- Seals a joint between two moulded case sections of a small servo that is driven through water and may lie a metre deep for half an hour.
- Inner neighbour: a spigot, 21.54 x 10.84 mm, corner radius 0.87 mm.
- Outer neighbour: a lip around it, 22.44 x 11.74 mm inside, corner radius 1.32 mm, on the same centre. It slides on over the seal along the spigot's axis.
- Height of the room between them: 0.75 mm.
- Each sealing face may stand 0.06 mm out of place.
- The seal must stay on the spigot by itself while the lip is fitted.
- The screws' pull can't be counted on to squeeze it.
- Two per servo, 60,000 a year.

The gap between spigot and lip is 0.45 mm. A round cord of 0.6 mm is squeezed there by 25%, sideways, so the screws only hold the case shut. If both faces are 0.06 mm out the wrong way, the gap grows to 0.57 mm and 5% is left. That is thin, and needs a leak test at the limits.

The cord's section is 0.28 mm² in a room of 0.34 mm², so at the nominal gap the rubber has somewhere to go. If both faces are 0.06 mm out toward each other, it hasn't: the gap shrinks to 0.33 mm and the room to 0.25 mm², and the cord would hold the lip off or be nipped in the joint. The designer of the middle case section, which carries both spigots, is therefore asked to make the room 0.9 mm high before the moulds are cut, which leaves 0.30 mm² at that limit. The extra 0.15 mm is to be sunk into the shoulder at each spigot's foot, under the cord and as wide as the gap. At the other end it would use up the short stretch of spigot that centres the upper case section. The ring needs no change for it, since the gap and the squeeze stay the same, but in a room of 0.75 mm the joint may not close at that limit. The cord's centre line is 21.99 x 11.29 mm with 1.095 mm corners. That makes the ring 0.15 mm smaller inside than the spigot each way, and it clings there during assembly.

Silicone is soft enough to go over the spigot and follow its corners. The ring is compression moulded, with the parting at 45 degrees round the cord, which keeps the flash off the two sealing bands.

The model, in build123d:

```python
"""Case gasket."""

from build123d import *

LENGTH = 23.2
WIDTH = 12.5
GASKET_CORD = 0.6
LAND = 0.38
GLAND_W = 0.45
GASKET_INSET = LAND + GLAND_W / 2
SCREW_INSET = 1.7


def level(z):
    return Plane.XY.offset(z)


def seal_outline(z, inset):
    """Its corners turn about the case screws."""
    with BuildSketch(level(z)) as outline:
        RectangleRounded(LENGTH - 2 * inset, WIDTH - 2 * inset, SCREW_INSET - inset)
    return outline.sketch


with BuildPart() as gasket:
    with BuildSketch(Plane.YZ):
        with Locations((WIDTH / 2 - GASKET_INSET, 0)):
            Circle(GASKET_CORD / 2)
    sweep(path=seal_outline(0, GASKET_INSET).wire())

result = gasket.part
```
